- Closes the underside of a hand-held plucked instrument's sound box, and lets the player shade the tone from below.
- Datum: middle of the front edge, on the joint with the walls; y runs rearward.
- Four mahogany walls are glued on top. Their outline tapers evenly from 135 mm wide at y = 0 to 114 at y = 185, with R8 corners. Side rims are 9 mm wide, end rims 8.
- The middle fingers reach the underside about 30 mm either side of the centreline, at y = 105. One fingertip must be able to cover an opening there.
- The box holds 0.45 litre and has a 30 mm hole on top. Its air should shift clearly in pitch when a finger moves.
- Up to 5 mm of depth is free below the joint.
- Bare, damp hands; indoor humidity.
- 20,000 a year.

The plate has to seal the box everywhere except under two fingertips. It is mahogany, like the walls, and 3 mm thick.

Two 8 mm holes at x = ±30, y = 105 are small enough for a fingertip to close. Treating the box as rigid, I estimate an air resonance of 400 Hz with both covered and 475 Hz with both open, a shift that can be heard.

The lower edge is rounded at R3 for the hands. That equals the thickness, so the round ends exactly at the joint and the side rims keep their full 9 mm of glue width. Outline, round and holes are all reached from the outer face, so the plate is routed in one set-up. Lacquer protects it from damp hands; the glue face is masked.

CAD program (CadQuery, mm):

```python
"""Back. The origin lies on the outer face, 3 mm below the joint with the walls; z points up to them."""

import cadquery as cq

LENGTH, FRONT_W, REAR_W, HEIGHT = 185, 135, 114, 35
CORNER_R, EDGE_R = 8, 3
BACK_T = 3
FINGER_D, FINGER_X, FINGER_Y = 8, 30, 105  # two holes in the back

form = (
    cq.Workplane("XY")
    .polyline([(-FRONT_W / 2, 0), (FRONT_W / 2, 0), (REAR_W / 2, LENGTH), (-REAR_W / 2, LENGTH)])
    .close()
    .extrude(HEIGHT)
    .edges("|Z")
    .fillet(CORNER_R)
    .faces("<Z")
    .edges()
    .fillet(EDGE_R)
)

above = cq.Workplane("XY", origin=(0, LENGTH / 2, BACK_T)).box(
    2 * FRONT_W, 2 * LENGTH, HEIGHT, centered=(True, True, False)
)

back = (
    form.cut(above)
    .copyWorkplane(cq.Workplane("XY"))
    .pushPoints([(-FINGER_X, FINGER_Y), (FINGER_X, FINGER_Y)])
    .circle(FINGER_D / 2)
    .cutBlind(BACK_T)
)

result = back
```
